- Links a crank to a 77 g brass weight that slides 22 mm along a robot fish, to tip its nose down or up.
- Pin centres: 85.7 mm apart. One pin is on the crank, 12.5 mm from its axis; the other is on the weight. Near the weight's rear end the crank passes its dead centre.
- Each pin is a bush 4.4 mm across and 1.8 mm long, between the piece that carries it and a screw head 5.7 mm across.
- The rod tilts by up to 9° as it works.
- In use it carries only a few newtons. If the weight jams, the servo stalls at 1.76 N m and the rod must survive.
- Dry room, thin cables close by. Two pieces a year.

The jam sets the size. At full lever a stalled servo pushes 1760 / 12.5 = 141 N along the rod. A bar 5 mm wide and 1.5 mm thick buckles at π² × 193 000 × 1.41 / 85.7² = 366 N, so it holds. One of 1 mm would buckle at 108 N. Near the dead centre the lever is shorter. Below 1760 / 366 = 4.8 mm, which is the last 0.85 mm before the weight's rear end, a jam bows the rod by up to 5.4 mm as the crank forces its way past. That strains it to about 1100 MPa, and soft 316 yields near 205, so a rod of that would stay bent. This one is of stainless 301 rolled spring-hard, with a yield of at least 1300 MPa, so it springs back and survives.

Thicker won't do either: the bushes are 1.8 mm long, and 1.5 mm leaves 0.3 mm of play for the rod to turn freely.

The eyes are 8.4 mm across with 4.5 mm holes. That leaves almost 2 mm of metal round each bush, and the screw heads cover the holes so that the rod can't slip off.

It is laser-cut from 1.5 mm sheet, which softens the hard 301 only in a thin skin along the edges. The holes are finished by drilling, with a carbide drill in the hard 301, since they are bearings, and tumbling takes off edges that could cut a cable.

The model, in CadQuery:

```python
"""Weight rod."""

import math
import cadquery as cq

DIVE_X, DIVE_Z = 126, 119
WEIGHT_CRANK_R = 12.5
WEIGHT_CRANK_ANGLE = -110
ROD_T = 1.5  # spring-hard stainless 301, which springs back when a jam bows it
ROD_EYE = 4.5
LINK_BUSH_D = 4.5
WEIGHT_X = 29
WEIGHT_PIN = (WEIGHT_X + 7, 107)


def on_crank(angle, x, y=0):
    """Where a point of the crank stands when that is turned by an angle."""
    a = math.radians(angle)
    return (
        DIVE_X + x * math.cos(a) - y * math.sin(a),
        DIVE_Z + x * math.sin(a) + y * math.cos(a),
    )


WEIGHT_CRANK_PIN = on_crank(WEIGHT_CRANK_ANGLE, WEIGHT_CRANK_R)
WEIGHT_ROD_L = math.dist(WEIGHT_CRANK_PIN, WEIGHT_PIN)
length = WEIGHT_ROD_L

eyes = [(0, 0), (length, 0)]

link_rod = (
    cq.Workplane("XY")
    .box(length, 5, ROD_T, centered=(False, True, False))
    .union(cq.Workplane("XY").pushPoints(eyes).circle(ROD_EYE - 0.3).extrude(ROD_T))
    .faces(">Z")
    .workplane(origin=(0, 0, 0))
    .pushPoints(eyes)
    .hole(LINK_BUSH_D)
)

result = link_rod
```
